An aluminium belt pinion has to be fixed to a 5 mm motor shaft that has a flat 2 mm from its axis. Behind its teeth the pinion has a plain collar, 7.58 mm outside and 4 mm long, with a 2.6 mm cross hole 2 mm from the teeth. The collar's wall is too thin for a thread. The part to design goes on this collar. It must lock pinion and shaft together for 0.14 Nm, and keep the belt, whose back stands at 10.9 mm diameter, from running off toward the motor.

It turns at up to 1,800 rpm in a 14 mm bore. The motor's face is 4.3 mm behind the teeth. Some 2,000 a year are wanted.

The collar can't hold a thread, so the thread moves into a steel ring round it. The ring is 12 mm across and 4 mm long, which leaves 1 mm to the bore round it and 0.3 to the motor's face.

An M2.5 set screw in the ring passes through the collar's hole and bears on the shaft's flat. The wall is 2.2 mm, close to five turns of thread. That is why I choose steel: aluminium would strip sooner under a screw that is tightened hard. The tight screw also clamps the collar between ring and shaft, which drives the pinion without play. If that grip slipped, the screw's shank would take about 0.14 Nm / 3.1 mm = 45 N.

The ring's front face is the belt's rear flange, 0.5 mm above the belt's back. The 7.6 mm bore is reamed to slip over the collar, with a lead-in at the front. It is turned, parted off, tapped and blackened.

The part in OpenSCAD (millimetres):

```openscad
// Pinion hub. The pinion's rear flange; its set screw passes through the pinion's collar and bears on the shaft's flat.

$fn = 96;

EDGE = 0.3;  // lead-in at the front of the bore
COLLAR_D = 7.6;
PINION_HUB = [12, 4];
PINION_M = 2.5;

// The sketch that a turned piece is revolved from.
module half_section(points) {
    polygon([for (p = points) [p[0] / 2, p[1]]]);
}

module hub() {
    difference() {
        rotate_extrude()
            half_section([
                [PINION_HUB[0], 0],
                PINION_HUB,
                [COLLAR_D, PINION_HUB[1]],
                [COLLAR_D, EDGE],
                [COLLAR_D + 2 * EDGE, 0]
            ]);
        translate([0, 0, PINION_HUB[1] / 2])
            rotate([-90, 0, 0])
                cylinder(d = PINION_M, h = PINION_HUB[0]);
    }
}

hub();
```
